- A busbar enters a 24 kV connector through a bore much wider than the bar. This part fills the gap, insulates and seals, without glue.
- Datum: the connector's lower face, heights upward.
- Bar: insulation 48 mm across, ending at 145 mm; bare 32 mm copper above. A copper lug starts at 152.5 mm.
- Bore: 68 mm at the datum, narrowing evenly to 62 mm at 195 mm.
- It is joined for good to a conductive rubber stress cone with the same bore as this part. The cone's cuff fills 0 to 18 mm. From there a 62 mm flare runs to 50 mm, open upwards, and no air may remain in or around it.
- A live screen lines the connector's bore from 130 mm up. Voltage to earth is 13.9 kV; at least 65 mm of pressed face is wanted between flare and screen.
- Pushed in by hand with grease. One per connector, 12,000 a year.

Sealing by squeeze alone needs a soft insulating rubber, and the joint to the stress cone must have no voids. So this is insulating EPDM injected straight onto the cone, which it fills inside and out.

The bore is 46.2 mm, 1.8 mm under the bar's insulation. The outside is tapered like the connector's bore and moulded 69.7 mm across at 18 mm height. Stretched over the bar, it swells to √(69.7² + 48² − 46.2²) = 70.9 mm, which is 3.5 mm over the bore there. The taper means that it meets full resistance only near the end of its travel.

It reaches up to 150 mm. That leaves 80 mm of pressed face between flare and live screen, and 2.5 mm to the lug. A 5 mm thick lip with a 34 mm hole stops on the end of the bar's insulation and sets the position. The nose is rounded at 5 mm to lead in.

The model, in FreeCAD:

```python
"""Adapter."""

import math
import FreeCAD as App
import Part
from FreeCAD import Vector

GRIP = 1.8  # interference across the bar's insulation, in EPDM of 70 Shore A
DRAFT = 0.3  # how far a short moulded wall leans
EDGE_R = 1
BORE_D = 68
CHAMBER_D = 62
CHAMBER_Z = 195
BAR_D = 32
BAR_INSULATION_D = 48
BAR_INSULATION_Z = 145
ADAPTER_L, ADAPTER_BORE, NOSE_R = 150, BAR_INSULATION_D - GRIP, 5  # one bore through cone and adapter: a step would trap air
ADAPTER_GRIP = 3.5  # interference across the connector's bore, with the adapter on its bar
CUFF_H, FLARE_Z, FLARE_TOP, FLARE_D, FLARE_T, FLARE_R = 18, 28, 50, 62, 3, 30


def half_section(*corners):
    """A face to revolve about z, through (radius, z) corners; a third number rounds that corner."""
    points = [Vector(corner[0], 0, corner[1]) for corner in corners]
    bends = []
    for i, corner in enumerate(corners):
        p = points[i]
        if len(corner) < 3:
            bends.append([p])
            continue
        radius = corner[2]
        back = (points[i - 1] - p).normalize()
        ahead = (points[(i + 1) % len(points)] - p).normalize()
        half = back.getAngle(ahead) / 2
        reach = radius / math.tan(half)
        middle = p + (back + ahead).normalize() * (radius / math.sin(half) - radius)
        bends.append([p + back * reach, middle, p + ahead * reach])
    edges = []
    for i, bend in enumerate(bends):
        edges.append(Part.LineSegment(bends[i - 1][-1], bend[0]).toShape())
        if len(bend) == 3:
            edges.append(Part.Arc(*bend).toShape())
    return Part.Face(Part.Wire(edges))


def bore_r(z):
    """The radius of the connector's tapered bore at a height."""
    return (BORE_D + (CHAMBER_D - BORE_D) * z / CHAMBER_Z) / 2


def adapter_r(z):
    """The adapter's radius as moulded: stretched onto the bar, it swells to its grip in the bore."""
    return math.sqrt((bore_r(z) + ADAPTER_GRIP / 2) ** 2 - (BAR_INSULATION_D**2 - ADAPTER_BORE**2) / 4)


def make_adapter():
    """The adapter, hollowed for the stress cone; its lip stops on the end of the bar's insulation."""
    bore, flare, lip = ADAPTER_BORE / 2, FLARE_D / 2, BAR_D / 2 + 1
    section = half_section(
        # around the stress cone's flare
        (bore, FLARE_Z),
        (bore + FLARE_T / 2, (FLARE_Z + FLARE_TOP) / 2, FLARE_R),
        (flare - FLARE_T, FLARE_TOP, FLARE_T / 2),
        (flare, FLARE_TOP, FLARE_T / 2),
        (flare + DRAFT, CUFF_H, EDGE_R),
        # up the outside and back down the bore
        (adapter_r(CUFF_H), CUFF_H),
        (adapter_r(ADAPTER_L), ADAPTER_L, NOSE_R),
        (lip, ADAPTER_L),
        (lip, BAR_INSULATION_Z),
        (bore, BAR_INSULATION_Z),
    )
    return section.revolve(Vector(0, 0, 0), Vector(0, 0, 1), 360)


result = make_adapter()
Part.show(result)
```
